Design the holder that fixes a gearmotor across a robot's deck, so that the motor's own shaft carries a wheel; 20 are needed a year. The motor is 25 mm across, and its face has two M3 holes 17 mm apart round a 7 mm bush that stands 2.5 mm proud. Measured from that face along the axis, outward positive: the deck's 3.4 mm holes lie at −9 mm, 15 mm to each side of the axis, and its top is 18.5 mm below the axis; the wheel begins at −3 mm and is hollow, 46 mm inside; a hub 12 mm across flats turns from +4 mm outward. The wheel carries 6.3 N, and a jammed wheel puts 1.1 N·m on the motor.

The motor's face lies inside the wheel, but the deck screws lie outside it. So the mount is an upright plate, 8 mm thick and 40 mm wide at the foot, with a cup that reaches into the rim. The cup is 31 mm outside, 7.5 mm clear of the rim all round.

A 25.1 mm bore guides the gearbox, and the cup's 3 mm end wall takes the face screws. It ends 1 mm short of the hub. The hub's corners sweep over the screws, so the heads are countersunk.

A jam puts 1.1 / 0.017 = 65 N on each face screw and at most 1.1 / 0.030 = 37 N of pull on one foot screw. The foot has M3 threads 6 mm deep, so the drive is screwed on from under the deck.

Milled aluminium holds bore and foot true to each other, keeps the cup's wall down to about 3 mm, and draws heat from the motor.

The part in FreeCAD (millimetres):

```python
"""Motor mount. Z runs outward along the motor's axis, and Y up; z = 0 is the plate's inner face, 13 mm behind the motor's face."""

import math
import FreeCAD as App
import Part
from FreeCAD import Vector

PITCH = {2: 0.4, 2.5: 0.45, 3: 0.5, 4: 0.7, 8: 1.25}
CLEAR = {2: 2.4, 2.5: 2.9, 3: 3.4, 4: 4.5, 8: 8.4}
TAP_DRILL = {2: 1.6, 2.5: 2.05, 3: 2.5, 8: 6.8}
DRILL_POINT = 118
SINK_D = 6.8  # seat of an ISO 10642 M3 head
EDGE = 0.3  # broken edges and lead-ins
DECK_T = 5
LOWER_Z = 9
LOWER_TOP = LOWER_Z + DECK_T
TYRE_D = 65
AXLE_Z = TYRE_D / 2
GEAR_D = 25
GEAR_FACE = 77
GEAR_SCREWS = 17
BUSH_D = 7
MOUNT_Y, MOUNT_T, MOUNT_W, MOUNT_FOOT, CUP_D, CUP_WALL = 64, 8, 40, 6, 31, 3
MOUNT_L = GEAR_FACE + CUP_WALL - MOUNT_Y
MOUNT_BORE, MOUNT_BUSH, MOUNT_SCREWS, MOUNT_THREAD = GEAR_D + 0.1, BUSH_D + 0.2, 30, 6

DOWN = Vector(0, 0, -1)


def point_length(d):
    return d / 2 / math.tan(math.radians(DRILL_POINT / 2))


def drill_depth(d, thread):
    """The full diameter of a tap hole ends three pitches under its thread."""
    return thread + 3 * PITCH[d]


def tapped(d, thread):
    """The room of a blind tapped hole, from z = 0 downward."""
    core, depth = TAP_DRILL[d] / 2, drill_depth(d, thread)
    room = Part.makeCylinder(d / 2, thread, Vector(0, 0, 0), DOWN)
    drill = Part.makeCylinder(core, depth, Vector(0, 0, 0), DOWN)
    point = Part.makeCone(core, 0, point_length(2 * core), Vector(0, 0, -depth), DOWN)
    return room.fuse(drill).fuse(point).removeSplitter()


def mount_outline():
    foot = LOWER_TOP - AXLE_Z
    toe = Vector(MOUNT_W / 2, foot + MOUNT_FOOT, 0)
    r = CUP_D / 2 + 0.5
    angle = math.atan2(toe.y, toe.x) + math.acos(r / toe.Length)
    touch = Vector(r * math.cos(angle), r * math.sin(angle), 0)
    left_touch = Vector(-touch.x, touch.y, 0)
    lines = Part.makePolygon([
        left_touch,
        Vector(-toe.x, toe.y, 0),
        Vector(-toe.x, foot, 0),
        Vector(toe.x, foot, 0),
        toe,
        touch,
    ])
    arc = Part.Arc(touch, Vector(0, r, 0), left_touch).toShape()
    return Part.Face(Part.Wire(lines.Edges + [arc]))


mount = mount_outline().extrude(Vector(0, 0, MOUNT_T))
mount = mount.fuse(Part.makeCylinder(CUP_D / 2, MOUNT_L)).removeSplitter()
mount = mount.cut(Part.makeCylinder(MOUNT_BORE / 2, MOUNT_L - CUP_WALL))
mount = mount.cut(Part.makeCone(MOUNT_BORE / 2 + EDGE, MOUNT_BORE / 2, EDGE))
mount = mount.cut(Part.makeCylinder(MOUNT_BUSH / 2, MOUNT_L))
for i in (-1, 1):
    top = Vector(i * GEAR_SCREWS / 2, 0, MOUNT_L)
    mount = mount.cut(Part.makeCylinder(CLEAR[3] / 2, CUP_WALL, top, DOWN))
    mount = mount.cut(Part.makeCone(SINK_D / 2, 0, SINK_D / 2, top, DOWN))
for i in (-1, 1):
    place = App.Placement(
        Vector(i * MOUNT_SCREWS / 2, LOWER_TOP - AXLE_Z, MOUNT_T / 2),
        App.Rotation(Vector(1, 0, 0), 90),
    )
    mount = mount.cut(tapped(3, MOUNT_THREAD).transformed(place.toMatrix()))

result = mount.removeSplitter()
Part.show(result)
```
